Two identical cross pins are wanted for the steel frame of a breaker's snap mechanism. One is the pivot of a lever. The other, 8 mm away, is the stop for links and handle, and for the lever after a trip.

- Frame cheeks: 1.2 mm thick, 23.7 mm apart inside, with holes pierced to suit.
- Free space outside each cheek: 1.1 mm.
- The lever is 1.5 mm thick and turns at mid-span. It loads its pivot with about 190 N. Steel sleeves fill the pivot on both sides of it, and the contact carrier strikes them as it opens.
- Links rest on the stop near mid-span with about 120 N, after striking it at each closing.
- At least 5,000 operations. Wear would shift the latch's setting.
- Pushed in from one side, permanent, and the cheeks must not be drawn together.

Load at mid-span sets the diameter. With 190 N over 24.9 mm, a 4 mm pin bends at 190 × 24.9 / 4 / 6.3 = 188 MPa. A 3 mm pin would see about 450 MPa.

The surface must be hard for the blows and the turning lever, yet one end has to be riveted. So the pin is cold-headed in low-carbon steel and only its shank is case-hardened, 0.2 mm deep. The tail is masked and stays soft.

- The head is 5.4 mm across and 0.8 mm thick, which fits the space outside the cheek.
- The 4 mm shank is 24.9 mm long, one cheek plus the gap, and stops against the inside of the far cheek.
- The 3 mm tail goes through that cheek and is riveted to a head 0.8 mm high. The shoulder takes the squeeze, so the cheeks keep their distance.

The part in build123d (millimetres):

```python
"""Cradle pin."""

from build123d import *

T = 1.2  # strip of frame, yoke, links, carriers, latch and catch
PIN = 3
STOUT_PIN = 4
TAILS, HEAD_OVER, HEAD_T = {PIN: 2.2, STOUT_PIN: 3}, 1.4, 0.8  # tail diameter for each shank, what a head adds to the diameter, and head thickness
FRAME_IN = 11.85
YOKE_IN = 10.5
CARRIER_IN = 3.55
MAGNET_T = 1.5
MAGNET_IN = 10.75
CUT = Mode.SUBTRACT


def disc(centre, d):
    return Pos(Vector(centre)) * Face(Wire.make_circle(d / 2))


def upright(face, start, end, mode=Mode.ADD, draft=0):
    """Extrudes a plan outline from one height to another, narrowing by the draft."""
    way = (0, 0, end - start)
    prism = Solid.extrude((Pos(0, 0, start) * face).face(), way)
    if draft:
        prism = prism.draft(prism.faces().sort_by(Axis.Z)[1:-1], Plane((0, 0, start), z_dir=way), draft)
    add(prism, mode=mode)


def tail_steps(d, t=T):
    return [(TAILS[d], t), (TAILS[d] + HEAD_OVER, HEAD_T)]


PINS = {"frame": (PIN, FRAME_IN, T), "cradle": (STOUT_PIN, FRAME_IN, T), "reset": (PIN, YOKE_IN, T),
        "arm": (PIN, CARRIER_IN, T), "armature": (PIN, MAGNET_IN, MAGNET_T)}  # diameter, and half width and strip of the U it spans
PIN_STEPS = {name: [(d + HEAD_OVER, HEAD_T), (d, 2 * half + t), *tail_steps(d, t)] for name, (d, half, t) in PINS.items()}
steps = PIN_STEPS["cradle"]
bore = None

z = 0
with BuildPart() as piece:
    for d, length in steps:
        upright(disc((0, 0), d), z, z + length)
        z += length
    if bore:
        upright(disc((0, 0), bore[0]), z, z - bore[1], CUT)

result = piece.part
```
